In a repeating pipette, two sprung jaws grip the 10 mm head of a disposable piston, and this lever must squeeze them shut and close their front, yet swing up 55° by hand and stay there during a tip change. Measured from its pivot, two 3 mm studs spanning 14.4 to 17.4 mm, the jaws' front faces lie 2.2 mm in front and their outer faces carry pads, 14.2 mm across and 11 to 17.5 mm down, that fall away at 30° from 5.4 mm behind; two ridges, 16.3 mm across, stand 5 to 7 mm up, and a nose 11 mm from the pivot stops the open lever. The body is 18.9 mm wide inside with a 10.3 mm front slot, 12.4 mm ahead; the lever opens only at the bottom of the jaws' travel, where the body's front is cut away over the lever's whole width, from 5.5 mm ahead of the pivot and to at least 4 mm above it; a 50 N push on a blocked tip can spread each jaw with 25 N; 20,000 a year, wiped with isopropanol.

Hinge, clamp and latch all have to flex, so I make them in one piece of injection-moulded PA6. Two arms with 3.2 mm eyes spring out 1.4 mm, once, to pass over the studs. A 3 mm bridge lies against the jaws' front and shuts the piston's head in.

From the bridge, two fingers reach back round the jaws. Their rounded catches ride 0.7 mm outward over the pads, a strain of about 3 × 1.75 × 0.7 / (2 × 8.5²) = 2.5%. Then they settle on the 30° ramps, which pull the bridge tight. The fingers thin from 1.8 mm to about 1 mm at the catch, to bend evenly. I estimate a squeeze of 3 to 4 N each. Whether jaws and fingers together stand 25 N is to be tested.

Tails above the eyes click 0.8 mm over the ridges and hold the lever open. The handle is 8.4 mm wide to pass the slot, ribbed for the finger, and hollowed to side walls of 1.8 mm at its end and 2 mm at its top.

The model, in build123d:

```python
"""Lock lever. Its origin lies on its pivot."""

from math import radians, tan
from build123d import *

DRAFT = 0.6
SLOPE = tan(radians(DRAFT))
UP, DOWN = (Align.CENTER, Align.CENTER, Align.MIN), (Align.CENTER, Align.CENTER, Align.MAX)
ABOVE, BELOW = UP[1:], DOWN[1:]
PIVOT_Y = -3
STUD_D = 3
LEVER_OPEN = 55
JAW_Y = 5.2
TAIL_Y = 0.6
TAIL_H = 6.8
CHEEK_IN, CHEEK_OUT, CHEEK_END, FINGER_TOP, CATCH_Y = 7.2, 9, -17.5, -13, 6.3
BRIDGE_Y = -JAW_Y - PIVOT_Y
LEVER_W, LEVER_TOP, LEVER_END, LEVER_RIBS = 8.4, -11, -33.5, 7
LEVER_FACE = [(-18.2, -14), (-22.4, -21.5), (-28.4, -27.3)]


def grip_rib(length):
    with BuildPart(mode=Mode.PRIVATE) as rib:
        Cylinder(0.6, length, rotation=(0, 90, 0))
        fillet(rib.edges().filter_by(GeomType.CIRCLE), 0.45)
    return rib.part


def handle_core():
    """The hollow under the lever's handle."""
    with BuildPart(mode=Mode.PRIVATE) as core:
        with BuildSketch(Plane.XY.offset(LEVER_END - 15)):
            with Locations((0, BRIDGE_Y - 2.5)):
                Rectangle(LEVER_W - 3.2, 21.5, align=BELOW)
        extrude(amount=LEVER_TOP - 1.8 - LEVER_END + 15, taper=DRAFT)
        with BuildSketch(Plane.YZ):
            Polygon((-14.8, LEVER_TOP - 1.8), (-30, LEVER_TOP), (-30, -30), (-26.6, -28.5), (-20.8, -22.6), (-16.5, -15))
        extrude(amount=LEVER_W, both=True, mode=Mode.SUBTRACT)
    return core.part


nose = LEVER_FACE[-1][0]
with BuildPart() as lever:
    with BuildSketch(Plane.YZ) as side:
        with BuildLine():
            face = ThreePointArc(*LEVER_FACE)
            crest = TangentArc(face @ 0, (-13.3, LEVER_TOP), tangent=-(face % 0))
            Polyline(face @ 1, (nose, LEVER_END), (nose + 3, LEVER_END), (-12, CHEEK_END), (BRIDGE_Y, CHEEK_END), (BRIDGE_Y, LEVER_TOP), crest @ 1)
        make_face()
        fillet(side.vertices().filter_by(lambda v: v.X < nose + 4), 1.3)
    extrude(amount=LEVER_W / 2, both=True, taper=DRAFT)
    fillet(lever.edges().filter_by(lambda e: abs(e.center().X) > LEVER_W / 2 - 0.1 and e.center().Y < BRIDGE_Y - 1), 0.8)
    with Locations(*[Plane.YZ.from_local_coords(face @ (0.16 + 0.12 * i) + (0.1, -0.1)) for i in range(LEVER_RIBS)]):
        add(grip_rib(6))
    # Bridge, two arms with eyes and tails, and two fingers whose catches squeeze the jaws
    with BuildSketch(Plane.YZ):
        Polygon((BRIDGE_Y - 3, CHEEK_END), (BRIDGE_Y + 2, CHEEK_END), (CATCH_Y + 1.2, FINGER_TOP - 2.5), (CATCH_Y + 1.2, FINGER_TOP), (BRIDGE_Y, FINGER_TOP),
                (BRIDGE_Y, LEVER_TOP - 1), (1.5, LEVER_TOP - 0.5), (3, -0.8), (-3.1, 0), (BRIDGE_Y - 3, LEVER_TOP))
        Circle(3.2)
        with Locations(Rot(0, 0, LEVER_OPEN) * Pos(TAIL_Y, 0)):
            RectangleRounded(2.2, TAIL_H, 0.6, align=(Align.MIN, Align.MIN))
        Circle(STUD_D / 2 + 0.1, mode=Mode.SUBTRACT)
    extrude(amount=CHEEK_OUT, both=True)
    with BuildSketch(Plane.XY.offset(LEVER_TOP)):
        Rectangle(2 * CHEEK_IN, 20)
    extrude(amount=20, taper=-DRAFT, mode=Mode.SUBTRACT)
    with BuildSketch(Plane.XY.offset(CHEEK_END)):
        lean = (LEVER_TOP - CHEEK_END) * SLOPE
        with Locations((0, BRIDGE_Y - lean)):
            Rectangle(2 * (CHEEK_IN + lean), 12, align=ABOVE)
        with Locations((-CHEEK_IN - 0.25, CATCH_Y), (CHEEK_IN + 0.25, CATCH_Y)):
            Circle(1.07, mode=Mode.SUBTRACT)
    extrude(amount=LEVER_TOP - CHEEK_END, taper=DRAFT, mode=Mode.SUBTRACT)
    with BuildSketch(Plane.XY.offset(CHEEK_END)):  # the fingers taper, to bend evenly
        Polygon((CHEEK_OUT, BRIDGE_Y), (CHEEK_OUT, CATCH_Y + 2), (CHEEK_OUT - 0.9, CATCH_Y + 2))
        mirror(about=Plane.YZ)
    extrude(amount=FINGER_TOP - CHEEK_END, mode=Mode.SUBTRACT)
    add(handle_core(), mode=Mode.SUBTRACT)

result = lever.part
```
